Inside a refrigerator's lower door, 1,180 mm high, a liner closes the foam and carries four bins, 300,000 liners a year; x counts from the middle, y back from the cabinet's front, z from the door's foot. The door swings on an upright axis at x = 287, y = -26; when shut, the liner may enter an opening 524 mm wide, from z = 32 to 1,148, and must hold a switch plunger at x = 236, z = 1,046 pressed to y = 58. At y = -12 a gasket channel rests on the rim at x = ±266 to 268.5 and 29.5 to 32 mm from the door's ends, and sinks in beyond x = ±274.6 and nearer than 23.4 mm to the ends; the bins, 423 mm wide over their hooks, 113 mm deep and 65 N each, have rims at z = 170, 395, 760 and 980 and hang to y = 89 on pairs of lugs at y = 36, each with two 3.9 mm pegs 14 mm apart in depth, 7.2 mm below the rim.

A large shallow shell with no undercut suits vacuum forming: HIPS, 1.9 mm sheet drawn to 1.2 mm, then drilled.

A raised border, or dyke, is 510 mm wide at its root, 7 mm clear of the opening on each side, and 70 mm high, which brings its crest to y = 58 for the switch. As the door opens, the far edge of the crest swings on a radius of √(536² + 84²) = 543 mm and still clears the opening by about 7 mm.

Inside the dyke the liner sinks 12 mm below the rim, to y = -24, which makes room for the bins' depth.

The dyke's flanks lean 5 degrees. A drill square to one flank then passes about 7 mm over the opposite crest, so all 16 peg holes can be drilled from inside. The flat rim, 547 mm wide, carries the channel's edge and stops 1.1 mm short of its sunk part.

The part in FreeCAD (millimetres):

```python
"""Lower door liner. A point (x, y, z) here is (-x, z - 13.2, y + 590) in the brief."""

from math import radians, tan

import FreeCAD as App
import Part
from FreeCAD import Vector

ROOM_W, ROOM_H, ROOM_Z = 524, 1116, 644
DOOR_BACK = -12
DOOR_Z, DOOR_H = 54, 1180
BINS = (170, 395, 760, 980)
DOOR_LINER_T, DOOR_LINER_W, RIM_INSET = 1.2, 547, 24.5
WELL_SINK = 12  # inside its dyke, the liner sinks this far below the rim
DYKE_H, DYKE_GAP, DYKE_IN, DYKE_END, DYKE_DRAFT = 70, 7, 424, 30, 5  # at this draft the pegs' holes look over the facing dyke
BIN_WALL = 2.2
LUG = (32, 10, 10)
LUG_Y = 36
PEG_D = 4
PEG_PITCH = 14


def round_rectangle(a, b, radius, z):
    """Wire of a centred rectangle with round corners, at height z."""
    x, y = a / 2 - radius, b / 2 - radius
    centres = ((x, y), (-x, y), (-x, -y), (x, -y))
    arcs = [
        Part.makeCircle(radius, Vector(cx, cy, z), Vector(0, 0, 1), 90 * i, 90 * (i + 1))
        for i, (cx, cy) in enumerate(centres)
    ]
    edges = []
    for i, arc in enumerate(arcs):
        following = arcs[(i + 1) % 4]
        edges += [arc, Part.makeLine(arc.Vertexes[1].Point, following.Vertexes[0].Point)]
    return Part.Wire(edges)


def tub(a, b, depth, corner, edge, grow, draft):
    """Drafted block that stands on z = 0, with round corners and a round far edge."""
    a, b, corner, height = a + 2 * grow, b + 2 * grow, corner + grow, depth + grow
    shrink = height * tan(radians(draft))
    near = round_rectangle(a, b, corner, 0)
    far = round_rectangle(a - 2 * shrink, b - 2 * shrink, corner - shrink, height)
    block = Part.makeLoft([near, far], True, True)
    top = max(block.Faces, key=lambda face: face.CenterOfMass.z)
    return block.makeFillet(edge + grow, top.Edges)


def dyke_at(inset):
    return Vector(0, ROOM_Z - DOOR_Z - DOOR_H / 2, DOOR_LINER_T - inset)


def door_well(inset):
    """The hollow inside a dyke, where the bins hang."""
    h, spread = ROOM_H - 2 * (DYKE_GAP + DYKE_END), 2 * (DYKE_H - inset) * tan(radians(DYKE_DRAFT))
    well = tub(DYKE_IN + spread, h + spread, DYKE_H + WELL_SINK - inset, 20, 6, inset, DYKE_DRAFT)
    well = well.rotated(Vector(0, 0, 0), Vector(1, 0, 0), 180)
    return well.translated(Vector(0, 0, DYKE_H) + dyke_at(inset))


def fillet_opening(body, radius):
    """Round the edges of the inner outline of the highest face that has one."""
    face = max((f for f in body.Faces if len(f.Wires) > 1), key=lambda f: f.CenterOfMass.z)
    outer = face.OuterWire
    inner = [wire for wire in face.Wires if not wire.isSame(outer)]
    return body.makeFillet(radius, inner[0].Edges)


def door_liner_form(inset):
    """A door liner's face along z, or with an inset its foam side: a flat rim, and the dyke that enters the opening."""
    dyke = tub(
        ROOM_W - 2 * DYKE_GAP, ROOM_H - 2 * DYKE_GAP, DYKE_H + inset, 30, 8, -inset, DYKE_DRAFT
    ).translated(dyke_at(inset))
    length = DOOR_H - 2 * RIM_INSET
    form = Part.makeBox(
        DOOR_LINER_W,
        length,
        WELL_SINK + 4,
        Vector(-DOOR_LINER_W / 2, -length / 2, DOOR_LINER_T - inset - WELL_SINK - 4),
    ).fuse(dyke)
    form = fillet_opening(form, 6 + inset)
    form = form.cut(door_well(inset))
    return fillet_opening(form, 6 - inset)


def peg_holes(side, reach):
    """Holes for the bins' pegs, square to the drafted wall on one side of the well."""
    lean = tan(radians(DYKE_DRAFT))
    x = DYKE_IN / 2 + (LUG_Y - DOOR_BACK) * lean
    up = Vector(side * lean, 0, 1).normalize()
    normal = Vector(-side, 0, lean).normalize()
    holes = []
    for z in BINS:
        middle = Vector(
            side * x, z - BIN_WALL - LUG[1] / 2 - DOOR_H / 2, LUG_Y - DOOR_BACK + DOOR_LINER_T
        )
        for end in (1, -1):
            start = middle + up * (end * PEG_PITCH / 2) - normal * reach
            holes.append(Part.makeCylinder(PEG_D / 2, 2 * reach, start, normal))
    return holes


result = (
    door_liner_form(0)
    .cut(door_liner_form(DOOR_LINER_T))
    .cut(peg_holes(1, 4) + peg_holes(-1, 4))
)
Part.show(result)
```
